If the shock absorber at the end of a robot's sideways travel is ever overrun, a solid post must catch the carriage, which the drive can still push with 1.34 kN. The post stands on a 6 mm steel plate with a 12.2 mm hole, and the plate's underside presses on a belt, so nothing may protrude there. Taking the plate's top as zero, the carriage is a 16 mm slab from 20.8 to 36.8 mm with a recess 30 mm wide, whose floor comes to 14 mm from the post's axis when the absorber is fully pressed; one per robot makes 200 a year.

The post must overlap the slab yet stay clear while the absorber works. It is 32 mm high, which gives 11 mm of overlap. It tapers from 28 mm at the foot to 25 mm near the top, so at the slab's lower face its radius is 12.9 mm and the recess stops about 1 mm short of it. Each side has 2 mm.

A 12 mm spigot centres it in the plate. The spigot is 5 mm long in a 6 mm plate, which leaves 1 mm for the weld to lie below the surface that presses on the belt.

As the post widens downward, the carriage meets it at the slab's lower face. A push of 1.34 kN at 20.8 mm gives 28 N·m. The wide foot tips about its edge, 14 mm from the axis, so the spigot is pulled with 2.0 kN, or 18 MPa. The weld takes the same pull and is the weakest section: 1 mm deep all round the spigot, it has 38 mm² and bears 53 MPa. Plain S235 is enough, and it welds well. The post is turned from bar, with a chamfered top.

CAD program (CadQuery, mm):

```python
"""Stop post."""

import cadquery as cq

JAW_CAP_T = 6
STOP_POST = (28, 25, 32)
POST_SPIGOT = 12


def make_stop_post():
    """Steel, and welded into its plate, whose top is z = 0; the carriage reaches it only about 1 mm beyond its absorber's stroke."""
    foot, top, h = STOP_POST
    return (
        cq.Workplane("XZ")
        .polyline([
            (0, 1 - JAW_CAP_T),
            (POST_SPIGOT / 2, 1 - JAW_CAP_T),
            (POST_SPIGOT / 2, 0),
            (foot / 2, 0),
            (top / 2, h - 3),
            (top / 2 - 3, h),
            (0, h),
        ])
        .close()
        .revolve(360, (0, 0), (0, 1))
    )


result = make_stop_post()
```
